When a collet chuck's nut is tightened, this ring pushes the collet in without turning; when the nut is undone, it must pull the collet out. All axial positions are from the plane of the ball centres.

- Balls: 35 of 4 mm on a 45.5 mm circle. The nut shell's race has a 2.09 mm radius, centred 22.67 mm from the axis.
- Shell bore: 45.3 mm in front of the balls, 46 mm behind. The ring enters from behind, through a thread 45.8 mm inside. At full stroke the chuck's nose is 4 mm behind.
- Shell front face: 4.5 mm in front.
- Collet: 30 mm front end; from 1.5 mm in front, a shoulder leaning 30° from square to the axis; 35 mm collar ending less than 2 mm behind; then a groove about 33 mm across. The collar springs in by 0.4 mm and is fitted by hand.
- Push 33 kN, pull 10 kN.
- Quantity: 1,500 a year, used in coolant.

Thirty-three kilonewtons through 4 mm balls means about 1.2 kN each, at an estimated contact angle of 53°. That calls for bearing steel: 100Cr6, turned from tube and hardened through, since only 2.6 mm of metal lies between race and collar recess. Race and collet seat are ground in one holding, so they share an axis.

The race has a 2.09 mm radius, centred 22.83 mm out, which leaves 0.04 mm of play on the diameter. The outside steps from 45 mm in front to 45.7 mm behind. The rear flank, which takes the clamping thrust, so rises to 90°, and the ring still passes the thread.

Pulling needs a lip behind the collar, yet the collar gives only 0.4 mm. I mill the lip's 34.8 mm bore 0.8 mm off centre. It overlaps the collar by 0.9 mm on one side and disappears on the other, so the collet can hook in and tilt. Tilting doesn't narrow the collar along the tilt axis, and sprung in it still measures 34.6 mm, so a 34.4 mm bore would be 0.2 mm too small. A 45° lead eases it.

To get under the lip, the sprung collet must also move 0.7 mm sideways. Its collar then needs a recess of 36.0 mm and its front end a bore of 31.0 mm; I make them 36.2 and 31.4 mm. At 35.5 and 30.2 mm they would let it move only 0.45 and 0.3 mm. The seat that remains, from 31.4 mm to the sprung collar's 34.6 mm, takes the 33 kN at about 200 N/mm². The fit needs a trial with a master collet.

The part in build123d (millimetres):

```python
"""Thrust ring. x = 0 is its front face; the plane of the ball centres is at x = 5, and +X points to the rear."""

from math import radians, tan
from build123d import *

EDGE = 0.3
BALL_CIRCLE = 45.5
RACE_X, RACE_R, RACE_SHIFT = 4.5, 2.09, 0.08  # 0.17 of end play, and contact at 53 degrees under load
RING_D, RING_L, RING_PROUD, RING_CHAMFER = 45, 9, 0.5, 0.5
RING_BORE, RING_BORE_L = 31.4, 3.85  # bore and collar recess let the sprung collet move 0.7 sideways, to get under the lip
RING_BACK_D, COLLAR_D, SEAT_ANGLE = 45.7, 36.2, 30
LIP_D, LIP_SHIFT, LIP_X, LIP_LEAD = 34.8, 0.8, 7, 0.75  # off centre: the lip overlaps the collar on one side and ends clear of it on the other
SEAT_END = RING_BORE_L + (COLLAR_D - RING_BORE) / 2 * tan(radians(SEAT_ANGLE))
LIP_PLACE = Pos(RING_L, -LIP_SHIFT, 0) * Rot(0, 90, 0)


def corner(sketch, x, y):
    return sketch.vertices().sort_by_distance((x, y, 0))[0]


front, back, bore, collar, race = RING_D / 2, RING_BACK_D / 2, RING_BORE / 2, COLLAR_D / 2, RING_PROUD + RACE_X
with BuildPart() as ring:
    with BuildSketch() as section:
        Polygon((0, bore), (RING_BORE_L, bore), (SEAT_END, collar), (LIP_X, collar), (LIP_X, bore), (RING_L, bore),
                (RING_L, back), (race, back), (race, front), (0, front), align=None)
        chamfer(corner(section, 0, front), RING_CHAMFER)
        chamfer(corner(section, RING_L, back), EDGE)
        with Locations((race, BALL_CIRCLE / 2 + RACE_SHIFT)):
            Circle(RACE_R, mode=Mode.SUBTRACT)
    revolve(axis=Axis.X)
    with Locations(LIP_PLACE):
        CounterSinkHole(LIP_D / 2, LIP_D / 2 + LIP_LEAD, depth=RING_L - LIP_X, counter_sink_angle=90)

result = ring.part
```
